Each drive wheel of our mower has a curved plastic guard over its tyres. Your part holds it, reaching from the wheel's bearing housing round the inner side of the wheel. Measure from the wheel's centre: x outward along the axle, z toward the guard's middle, y across.

Housing: two bosses with M4 threads at y ±12.75, z 22.1, faces at x -59. Its round nose, 40 mm across, sticks out along the axis between them. The head of one flange screw reaches x -59.25 at z 45, at y 17.9 on the left wheel and y -17.9 on the right.

Guard: four screw bosses at x -38 and -8, y ±61, with their faces at z 125.5, for 3.5 mm thread-forming screws from below. Its inner lip hangs lower than these faces, and has a notch 18 mm wide at y 61 and at y -61 to let your part in.

Wheel: allow 127.4 mm radius for the turning tyres; the wheel's inner face is at x -54.5 from 33 mm radius outward. Nothing may touch.

Someone will lift the machine by the guard: count on 100 N along z at x 0. Wet grass and fertiliser collect here. Yearly need: 4,000, the same part left and right.

The gap between housing bosses and wheel is 4.5 mm, so this has to be thin sheet. I use 2.5 mm stainless 304, which leaves 2 mm to the turning wheel and stands wet grass. Laser cutting and one press-brake stroke for both tabs need no special tool at this volume.

The plate is a V: from the two M4 holes an arm runs to each side, with an open round notch of 20.6 mm radius that clears the nose. The plate's flat back passes the flange screw's head by 0.25 mm. Each arm ends in a 16 mm wide tab, folded outward under the guard's bosses, with 1 mm on each side in the lip's notch. The tab's lower corner nearest the tyre is at 133.9 mm radius, 6.5 mm clear.

Lifting puts 50 N on each tab, 58 mm from the plate: 2,900 N mm over a section modulus of 16.7 mm³ is 174 MPa, below the steel's yield of about 210. The part is symmetrical about z, so it fits both wheels.

CAD program (FreeCAD, mm):

```python
"""Guard bracket. Origin: the wheel's centre; x points outward along the axle, z toward the guard's middle."""

import math
import FreeCAD as App
import Part
from FreeCAD import Vector

SIDES = (1, -1)  # left, right


def polar(radius, angle):
    return radius * math.cos(math.radians(angle)), radius * math.sin(math.radians(angle))


def both(half):
    """A symmetric outline from its corners (x, y, radius) on the +x side."""
    return [*half, *[(-x, *rest) for x, *rest in reversed(half) if x]]


def pairs(*spots):
    return [(s * x, y) for x, y in spots for s in SIDES]


WHEEL_X = 213
DRIVE_X = 147
BRACKET_Z = 7
GEARBOX_R = 25.5
ARM_W, ARM_T, TAB_Y, TAB_Z, TAB_END, GUARD_SCREWS = 16, 2.5, 61, 125.5, 0, (-38, -8)


def outline(corners, z=0.0):
    """A face through corners (x, y, radius) at height z."""
    points = [Vector(c[0], c[1], z) for c in corners]
    turns = []
    for k, point in enumerate(points):
        radius = corners[k][2] if len(corners[k]) > 2 else 0
        if radius:
            a = (point - points[k - 1]).normalize()
            b = (points[(k + 1) % len(points)] - point).normalize()
            half = a.getAngle(b) / 2
            reach = radius * math.tan(half)
            middle = point + (b - a).normalize() * (radius * (1 / math.cos(half) - 1))
            turns.append((point - a * reach, middle, point + b * reach))
        else:
            turns.append((point,))
    edges = []
    for turn, following in zip(turns, turns[1:] + turns[:1]):
        if len(turn) == 3:
            edges.append(Part.Arc(*turn).toShape())
        edges.append(Part.LineSegment(turn[-1], following[0]).toShape())
    return Part.Face(Part.Wire(edges))


BRACKET_X = DRIVE_X + BRACKET_Z - WHEEL_X
BRACKET_HOLES, BRACKET_CLEAR = pairs(polar(GEARBOX_R, 60)), 20.6


def bracket_plan(top):
    near, far = TAB_Y - ARM_W / 2, TAB_Y + ARM_W / 2
    return both([(7, 38, 5), (near, 104, 8), (near, top), (far, top), (far, 99, 8), (22, 14, 3)])


def bend_piece(x, z, radius, thickness, y0, y1):
    """The quarter of a tube along y about (x, z) that lies toward -x and +z."""
    base, axis, size = Vector(x, y0, z), Vector(0, 1, 0), radius + thickness
    tube = Part.makeCylinder(size, y1 - y0, base, axis).cut(Part.makeCylinder(radius, y1 - y0, base, axis))
    return tube.common(Part.makeBox(2 * size, y1 - y0, 2 * size, Vector(x - 2 * size, y0, z)))


start, tab_from = TAB_Z - 2 * ARM_T, BRACKET_X + 2 * ARM_T

# The plate is drawn flat, then stood up with its x along y and its y along z
plate = outline(bracket_plan(start)).extrude(Vector(0, 0, ARM_T))
plate = plate.cut(Part.makeCylinder(BRACKET_CLEAR, ARM_T + 2, Vector(0, 0, -1)))
for x, y in BRACKET_HOLES:
    plate = plate.cut(Part.makeCylinder(2.25, ARM_T + 2, Vector(x, y, -1)))
plate.Placement = App.Placement(Vector(BRACKET_X, 0, 0), App.Rotation(Vector(1, 1, 1), 120))

arms, screws = [], []
for y in (TAB_Y, -TAB_Y):
    arms.append(bend_piece(tab_from, start, ARM_T, ARM_T, y - ARM_W / 2, y + ARM_W / 2))
    tab = [(tab_from, y - ARM_W / 2), (TAB_END, y - ARM_W / 2, 4), (TAB_END, y + ARM_W / 2, 4), (tab_from, y + ARM_W / 2)]
    arms.append(outline(tab, TAB_Z - ARM_T).extrude(Vector(0, 0, ARM_T)))
    screws += [Part.makeCylinder(2, 5, Vector(x, y, TAB_Z - 4)) for x in GUARD_SCREWS]

bracket = plate.multiFuse(arms)
for screw in screws:
    bracket = bracket.cut(screw)

result = bracket.removeSplitter()
Part.show(result)
```
